Two parallel rails carry a mower carriage across a seedling pond, each held at both ends by clamps 92 mm wide whose centres are 3,000 mm apart. The carriage's rollers have grooves 31.6 mm wide with two 12 mm tyres that leave the middle 7.6 mm free, and M6 safety screws on the carriage reach 6 mm into the rail's inner side, 15 mm below its top, all along the travel; cable supports and boxes fix anywhere along the front and underside with M6 screws. The worst load is 206 N at midspan, where the sag with the rail's own weight may reach 10 mm, in wet air with fertiliser, and 400 are needed a year.

The long span and the sag limit call for depth, while the rollers limit the width to about 30 mm. A slotted 30 × 60 mm profile in 6063-T6, stood upright, has about 256,000 mm⁴. As a pinned beam it sags 206 × 3,000³/(48 × 70,000 × 256,000) = 6.5 mm, plus 1.2 mm from its own weight.

The slots do the rest. The side slots lie 15 mm from the top and open 8.2 mm, so an M6 shank runs in one with about 1 mm above and below. The front and lower slots take nuts anywhere, without drilling. The top slot lies under the gap between the two tyres, which roll on the lips beside it.

The bar comes anodised and only needs sawing to 3,155 mm. That covers the 3,092 mm over the clamps and leaves 63 mm over.

The model, in FreeCAD:

```python
"""Rail."""

import FreeCAD as App
import Part
from FreeCAD import Vector

CELL = 30
PROFILE_R = 2.5
CORE_D = 6.8
SLOT_OPEN, SLOT_LIP, SLOT_WIDE, SLOT_KNEE, SLOT_DEEP = 8.2, 2.1, 16.6, 4.8, 9
VOID = [(11.5, 3.3), (8.5, 3.3), (3.8, 8)]  # a quarter of the hollow between two cells
RAIL_LENGTH = 3155

X_AXIS = Vector(1, 0, 0)


def outline(points):
    """A polygon."""
    corners = [Vector(0, y, z) for y, z in points]
    return Part.Face(Part.makePolygon([*corners, corners[0]]))


def mirrored(half):
    """The points of a right half, and those of the left."""
    return [*half, *[(-y, z) for y, z in half[::-1]]]


face = CELL / 2
along = X_AXIS * RAIL_LENGTH

slot = outline(mirrored([(SLOT_OPEN / 2, face - SLOT_DEEP), (SLOT_WIDE / 2, face - SLOT_KNEE), (SLOT_WIDE / 2, face - SLOT_LIP),
                         (SLOT_OPEN / 2, face - SLOT_LIP), (SLOT_OPEN / 2, face)])).extrude(along)
core = Part.makeCylinder(CORE_D / 2, RAIL_LENGTH, Vector(0, 0, 0), X_AXIS)
cell = [core] + [slot.rotated(Vector(0, 0, 0), X_AXIS, angle) for angle in (-90, 0, 90)]

cuts = [outline(mirrored([(y, -z) for y, z in VOID[::-1]] + VOID)).extrude(along)]
for turn in (0, 180):
    for shape in cell:
        cuts.append(shape.translated(Vector(0, 0, face)).rotated(Vector(0, 0, 0), X_AXIS, turn))

rail = Part.makeBox(RAIL_LENGTH, CELL, 2 * CELL, Vector(0, -face, -CELL))
rail = rail.makeFillet(PROFILE_R, [e for e in rail.Edges if e.BoundBox.XLength > RAIL_LENGTH / 2])
rail = rail.cut(cuts)

result = rail
Part.show(result)
```
